Spilled water must not get under the round steel cup that stands under a stirrer's 320 °C plate, and this part seals the cup to the housing. Datum: the housing's flat seat, 137 mm across. The cup is 131.6 mm outside with a 2.6 mm bottom radius. Its underside is held 1.2 mm above the seat and is flat between 122.2 and 126.4 mm diameter. On its left side is a drain 12 mm wide, from 2.5 to 5.5 mm above the seat, which must run out freely. Screws elsewhere set the cup's height, so the seal must not push it up hard. Water, ethanol and cleaning agents reach it. 10,000 a year are required.

Silicone keeps its spring when warm and withstands water and ethanol. The ring is compression-moulded.

A bead 1.5 mm high stands under the cup's flat. In the 1.2 mm gap it is squeezed by 0.3 mm, a fifth of its height, which seals with little force. The web beside it is 0.8 mm thick and stays clear of the cup, so only the bead is loaded.

Outside, the ring rises to 4.8 mm against the cup's wall and slopes outward to shed drips. At 140 mm across it overhangs the seat by 1.5 mm. At the drain a notch 14 mm wide is cut down to 1 mm above the seat, 1.5 mm below the drain's sill. The bead lies inside the notch and stays whole.

CAD program (FreeCAD, mm):

```python
"""Seat ring. Its bead is squeezed by a fifth under the cup's flat; a notch outside the bead lets the drain run out."""

import math

import FreeCAD as App
import Part
from FreeCAD import Vector

COLLAR_D = 131.6
RING_D = 140
RING_H = 4.8
RING_WEB = 0.8
RING_BEAD = 1.5
DRAIN_W = 12


def fillet(before, corner, after, radius):
    a = (before - corner).normalize()
    b = (after - corner).normalize()
    middle = (a + b).normalize()
    half = a.getAngle(b) / 2
    reach = radius / math.tan(half)
    centre = corner + middle * (radius / math.sin(half))
    return Part.Arc(corner + a * reach, centre - middle * radius, corner + b * reach)


bore, r = COLLAR_D / 2, RING_D / 2
p = [Vector(x, 0, z) for x, z in (
    (bore - 4.6, 0), (r, 0), (r, RING_H - 2.2), (r - 1, RING_H - 2), (r - 1.2, RING_H - 0.8), (bore, RING_H),
    (bore, RING_WEB), (bore - 2.8, RING_WEB), (bore - 3.2, RING_BEAD), (bore - 4.2, RING_BEAD))]
inner = fillet(p[5], p[6], p[7], 2)
lower = fillet(p[0], p[1], p[2], 0.6)
upper = fillet(p[1], p[2], p[3], 0.6)

edges = [lower.toShape()]
edges += Part.makePolygon([lower.EndPoint, upper.StartPoint]).Edges
edges += [upper.toShape()]
edges += Part.makePolygon([upper.EndPoint, p[3], p[4], p[5], inner.StartPoint]).Edges
edges += [inner.toShape()]
edges += Part.makePolygon([inner.EndPoint, p[7], p[8], p[9], p[0], lower.StartPoint]).Edges
section = Part.Face(Part.Wire(edges))

# start the turn at -x, so that the seam falls in the notch
section.rotate(Vector(0, 0, 0), Vector(0, 0, 1), 180)
ring = section.revolve(Vector(0, 0, 0), Vector(0, 0, 1), 360)

reach = r - bore + 1.5
floor = RING_WEB + 0.2
notch = Part.makeBox(2 * reach, DRAIN_W + 2, RING_H - floor, Vector(-r - reach, -(DRAIN_W + 2) / 2, floor))

result = ring.cut(notch)
Part.show(result)
```
